- Closes the top of a microscope stand's column, and keeps dust and splashes off the guide inside.
- Datum: middle of the front edge of the column's top face, x to the rear, heights upward.
- Column outline: 66 mm wide in front, 64.4 mm behind, 46 mm deep, with rear corners of 20 mm radius and 1.5 mm front chamfers. The cap should continue it.
- A 3 mm steel plate lies on the top face, its edge 2.3 mm inside that outline.
- The column is open in front, 44 mm wide about the middle. A 42 mm wide slide runs in the opening, its front 1 mm ahead of the column's. At the top of its travel it is level with the top face and stops against the plate.
- On the plate stand two screw heads at (16, ±25), 7 mm across and 4 mm high.
- M3 tapped holes in the column, 8.5 mm deep, at (26, ±24), reached through the plate.
- At most 58 mm may be added to the column's height.
- No load but handling. Wiped with 70% ethanol. Removable with a hex key.
- Yearly need: 3,000.

This is a cover with no load, seen from all sides, so it is moulded in black ABS with its colour right through.

The wall is about 2 mm. At the rim it stands on the column's edge and encloses the steel plate with up to 0.3 mm to spare. Across the column's open front a plain rim would lie level with the plate's underside, and the slide would meet it too at the top of its travel. The front rim is therefore cut back by 0.5 mm in height over the middle 44 mm, so that the plate alone stops the slide. The cap is 21 mm high, which clears the plate's screw heads, 7 mm above the column, and uses little of the 58 mm allowed. The sides lean inward toward a smaller flat crown, so the moulding leaves its die.

Two pillars carry the M3 screws. They end 3 mm above the rim, so they rest on the plate while the rim rests on the column. Each is cored from above by a 6 mm well that widens upward, leaving 2 mm under the screw's head and about 1.4 mm of wall round it. A solid pillar would sink the visible roof. A pillar that ran into the side wall would leave about 5.4 mm of solid ABS between its well and the cap's outside, against a wall of 2 mm, and the visible sides would sink there. Each pillar is therefore round, 8.8 mm across at its foot and centred on its screw, and stands about 2 mm clear of the side wall. A single rib across the gap stiffens both. It is 1 mm thick at its foot and 1.2 mm at the roof, at most 0.6 of the wall, which keeps sink down. An M3 x 12 screw passes 2 mm of ABS and the 3 mm plate, and has 7 mm in the column.

The model, in FreeCAD:

```python
"""Cap."""

import FreeCAD as App
import Part
from FreeCAD import Vector
from math import atan, cos, pi, radians, sin, tan

SIDES = (1, -1)
CLEAR = {3: 3.4, 4: 4.5, 5: 5.5}
draft = 1
column_w = 66
column_deep = 46
column_r = 20
column_chamfer = 1.5
cap_screws = [(26, s * 24) for s in SIDES]
cap_h, cap_wall = 21, 2
stop_plate_t = 3
channel_w = 44  # the column's open front, in which the slide runs
slide_relief = 0.5


def rod(x, y, d, z0, z1):
    return Part.makeCylinder(d / 2, z1 - z0, Vector(x, y, z0))


def drafted(x, y, d, z0, z1, angle):
    """A boss or cored hole that is d across at z0 and widens toward z1."""
    wide = d / 2 + (z1 - z0) * tan(radians(angle))
    return Part.makeCone(d / 2, wide, z1 - z0, Vector(x, y, z0))


def column_outline(inset=0):
    front, rear = column_w / 2, column_w / 2 - column_deep * tan(radians(draft))
    # the rear corners are rounded, tangent to the sloping sides
    slope = atan((front - rear) / (column_deep - column_chamfer))
    cx = column_deep - column_r
    cy = rear + column_r * tan(slope) - column_r / cos(slope)

    def on_arc(angle):
        return Vector(cx + column_r * cos(angle), cy + column_r * sin(angle), 0)

    side_end = on_arc(pi / 2 - slope)
    middle = on_arc((pi / 2 - slope) / 2)
    rear_end = Vector(column_deep, cy, 0)
    half = [Vector(0, front - column_chamfer, 0), Vector(column_chamfer, front, 0), side_end]

    def flip(p):
        return Vector(p.x, -p.y, 0)

    edges = [
        Part.LineSegment(flip(half[0]), flip(half[1])).toShape(),
        Part.LineSegment(flip(half[1]), flip(half[2])).toShape(),
        Part.Arc(flip(side_end), flip(middle), flip(rear_end)).toShape(),
        Part.LineSegment(flip(rear_end), rear_end).toShape(),
        Part.Arc(rear_end, middle, side_end).toShape(),
        Part.LineSegment(half[2], half[1]).toShape(),
        Part.LineSegment(half[1], half[0]).toShape(),
        Part.LineSegment(half[0], flip(half[0])).toShape(),
    ]
    outline = Part.Wire(edges)
    if inset:
        # join type 2 keeps the corners sharp
        outline = Part.Face(outline).makeOffset2D(-inset, 2).Wires[0]
    return outline


def cap_body(inset=0):
    rim = column_outline(inset)
    brow = column_outline(inset + 0.4).rotated(Vector(0, 0, 0), Vector(0, 1, 0), 6)
    brow = brow.translated(Vector(0, 0, cap_h - 4 - inset / 2))
    crown = rim.transformGeometry(App.Matrix(0.72, 0, 0, 0, 0, 0.87, 0, 0, 0, 0, 1, 0, 0, 0, 0, 1))
    crown = crown.translated(Vector(2 + inset / 4, 0, cap_h - inset))
    return Part.makeLoft([rim, brow, crown], True, True)


def rib(length, width, height, angle):
    """A rib along y that widens upward."""
    r0 = width / 2
    r1 = r0 + height * tan(radians(angle))
    y = -length / 2
    section = Part.makePolygon([
        Vector(-r0, y, 0), Vector(r0, y, 0), Vector(r1, y, height), Vector(-r1, y, height), Vector(-r0, y, 0),
    ])
    return Part.Face(section).extrude(Vector(0, length, 0))


def cap_room():
    side_rib = rib(5, 1, cap_h, 0.5)
    room = cap_body(cap_wall)
    for x, y in cap_screws:
        # the pillar stands clear of the side wall, which would sink, and a thin rib joins them
        room = room.cut(drafted(x, y, 8.8, stop_plate_t, cap_h, 0.5))
        room = room.cut(side_rib.translated(Vector(x, y * 1.2, stop_plate_t)))
    return room


part = cap_body().cut(cap_room())
# the front rim is cut back, so that the steel plate alone stops the slide
part = part.cut(Part.makeBox(cap_wall + 2, channel_w, slide_relief + 1, Vector(-1, -channel_w / 2, -1)))
for x, y in cap_screws:
    part = part.cut(drafted(x, y, 6, stop_plate_t + cap_wall, cap_h, 0.5))
    part = part.cut(rod(x, y, CLEAR[3], stop_plate_t, cap_h))

result = part
Part.show(result)
```
